A rover's forward camera has to sit ahead of its deck, and this part carries it there. The deck has a vertical side skirt of 2 mm sheet, 58 mm high, with two countersunk M3 holes 9 and 21 mm behind its front edge, 20 mm below the deck's top. The part lies on the skirt's inner face, because a side panel lies flat on the outer one. Behind the skirt a wheel's leg swings past, 6 mm from that inner face. The camera turns on a horizontal M4 screw, 59 mm ahead of the skirt's edge and at the height of the two holes; its case is 44 mm long and 40 mm wide and stands on a 22 mm round post. Camera and case weigh about 70 g, but the part should also survive a 50 N knock from a hand or rock. One is needed a year.

A straight flat bar reaches from the skirt to the camera, so I laser-cut it from 4 mm 6061 and tumble it to take off the sharp edges.

The two M3 threads are in the bar itself. Screws then go in from outside, their heads sink into the skirt, and the side panel still lies flat. No nut has to be held behind the sheet. The screws are 6 mm long and end flush with the bar, which leaves 2 mm to the wheel's leg. At the other end a plain 4.5 mm hole takes the camera's screw.

The bar is 102 mm long and 26 mm high, which gives the 22 mm post a full seat. The worst knock is sideways, across the thin direction, on the lens, which stands 10 mm out of the case: 50 N × (68 + 22 + 10) mm is 5 N·m at the first screw, or 82 MPa in the 23 × 4 mm left beside its thread, about a third of 6061-T6's yield strength. The camera case sweeps a radius of 30 mm as it turns, so it stays well clear of the deck.

CAD program (CadQuery, mm):

```python
"""Nose camera arm. Forward is -x, and the skirt's front edge is at x = -205; y is up from the holes' line, and the face at z = 4 lies on the skirt."""

import cadquery as cq

CLEAR = {2.5: 2.9, 3: 3.4, 4: 4.5, 5: 5.5, 6: 6.6, 8: 9}
NOSE_CAMERA, NOSE_ARM_SCREWS, NOSE_ARM_T = (-264, 396), (-196, -184), 4

result = (
    cq.Workplane("XY")
    .center((NOSE_CAMERA[0] + NOSE_ARM_SCREWS[1]) / 2 - 2, 0)
    .rect(NOSE_ARM_SCREWS[1] - NOSE_CAMERA[0] + 22, 26)
    .extrude(NOSE_ARM_T)
    .edges("|Z")
    .fillet(4)
    .cut(
        cq.Workplane("XY")
        .moveTo(NOSE_CAMERA[0], 0)
        .circle(CLEAR[4] / 2)
        .extrude(NOSE_ARM_T)
    )
    .cut(
        cq.Workplane("XY")
        .pushPoints([(x, 0) for x in NOSE_ARM_SCREWS])
        .circle(3 / 2)
        .extrude(NOSE_ARM_T)
    )
)
```
